The robot's tilting wrist head hangs on one side, on a hub that you will design. Distances run along the tilt axis from the wrist centre, in mm.

- Head: a 104 mm recess from 54 down to 47, with six 5.5 mm holes on a 93 circle, at 80° to 280° in steps of 40°.
- Lip seal for a 70 mm shaft, 55 to 62.
- Crossed-roller bearing 60×90×13, 63 to 76.
- Hypoid ring gear beyond the bearing, over a 0.5 mm shim: 40 mm bore, eight M5 threads on a 50 circle. It must lie flat and also hold the bearing's inner ring.
- Inside, a cross shaft in two taper roller bearings 20×37×12, back to back, at 47 to 59 and 64 to 76. Its 81 mm gear turns in the head, up to 46, so nothing may stand out of the hub's face there.

The wrist is full of oil, which must not leak at the head. Torque and tilting moment both peak at 195 N m. 1,500 a year.

Everything is concentric, so the hub is turned from quenched and tempered 42CrMo4 and then drilled.

Outside it steps down from a 103.96 mm flange to the 70 mm seal track, the 60 mm journal and a 39.96 mm pilot for the ring gear. The journal's end face is ground 0.02 mm below the measured bearing ring. The gear then clamps the ring first and is bent by only that much. The hub stays with its bearing afterwards.

Inside, a 5 mm rib of 33 mm bore separates two 36.99 mm seats and backs both taper bearings' cups.

Eight M5 bolts pass through to the gear: 8 × 9.7 kN × 0.15 × 0.025 m = 290 N m of grip, above the 195 N m peak. Their holes leave 2.25 mm of wall under the journal. The head bolts do not go all round, so an O-ring groove in the flange's rim seals the head's recess. The bolts' holes lie inside that O-ring and lead into the open, so the flange's face is fitted with sealant and the bolts with thread locker.

The part in CadQuery (millimetres):

```python
"""J5 hub."""

import cadquery as cq

PLAY = 0.04
PRESS = 0.02
LEAD_IN = 0.4
GEAR_NIP = 0.02  # under the hypoid ring gear the bearing's inner ring stands out only so far, over a shoulder that is ground to the measured ring, so that the gear is bolted down flat
J5_BEARING = (60, 90, 13)
J5_BEARING_Y = -63
HUB_Y = -47
HUB_D = 104
HUB_CIRCLE = 93
J5_RING_CIRCLE = 50
HEAD_OUT = -54
J5_RING_Y = J5_BEARING_Y - J5_BEARING[2]
CROSS_BEARING = (20, 37, 12, 9)
HUB_SEAT = 53
J5_RING_PILOT = 40
CROSS_BEARINGS_AT = (-HUB_Y, -J5_RING_Y - CROSS_BEARING[2])
HUB_GROOVE = (101.7, 49.5, 51.5)  # groove for the O-ring: diameter at its floor, start, end

START, END = -HUB_Y, 80
flange_r = (HUB_D - PLAY) / 2
shoulder_r = 70 / 2
journal_r = J5_BEARING[0] / 2
pilot_r = (J5_RING_PILOT - PLAY) / 2
seat_r = (CROSS_BEARING[1] - PRESS / 2) / 2
lip_r = 33 / 2
lip_start, lip_end = CROSS_BEARINGS_AT[0] + CROSS_BEARING[2], CROSS_BEARINGS_AT[1]
groove_r, groove_start, groove_end = HUB_GROOVE[0] / 2, HUB_GROOVE[1], HUB_GROOVE[2]

# Points (r, z), with a lead-in chamfer on each corner that stands out
outside = [
    (flange_r - LEAD_IN, START),
    (flange_r, START + LEAD_IN),
    (flange_r, groove_start),
    (groove_r, groove_start),
    (groove_r, groove_end),
    (flange_r, groove_end),
    (flange_r, -HEAD_OUT - LEAD_IN),
    (flange_r - LEAD_IN, -HEAD_OUT),
    (shoulder_r, -HEAD_OUT),
    (shoulder_r, -J5_BEARING_Y - LEAD_IN),
    (shoulder_r - LEAD_IN, -J5_BEARING_Y),
    (journal_r, -J5_BEARING_Y),
    (journal_r, -J5_RING_Y - GEAR_NIP - LEAD_IN),
    (journal_r - LEAD_IN, -J5_RING_Y - GEAR_NIP),
    (pilot_r, -J5_RING_Y - GEAR_NIP),
    (pilot_r, END - LEAD_IN),
    (pilot_r - LEAD_IN, END),
]
inside = [
    (seat_r + LEAD_IN, START),
    (seat_r, START + LEAD_IN),
    (seat_r, lip_start),
    (lip_r + LEAD_IN, lip_start),
    (lip_r, lip_start + LEAD_IN),
    (lip_r, lip_end - LEAD_IN),
    (lip_r + LEAD_IN, lip_end),
    (seat_r, lip_end),
    (seat_r, END - LEAD_IN),
    (seat_r + LEAD_IN, END),
]

hub = (
    cq.Workplane("XZ")
    .polyline(outside + inside[::-1])
    .close()
    .revolve(360, (0, 0, 0), (0, 1, 0))
)

# head bolts, M5
hub = (
    hub.faces("<Z")
    .workplane(origin=(0, 0, 0))
    .polarArray(HUB_CIRCLE / 2, 80, 200, 6)
    .hole(5)
)

# ring gear bolts, with their counterbores
result = (
    hub.faces("<Z")
    .workplane(origin=(0, 0, 0))
    .polarArray(J5_RING_CIRCLE / 2, 0, 360, 8)
    .cboreHole(5.5, 9.5, HUB_SEAT - START)
)
```
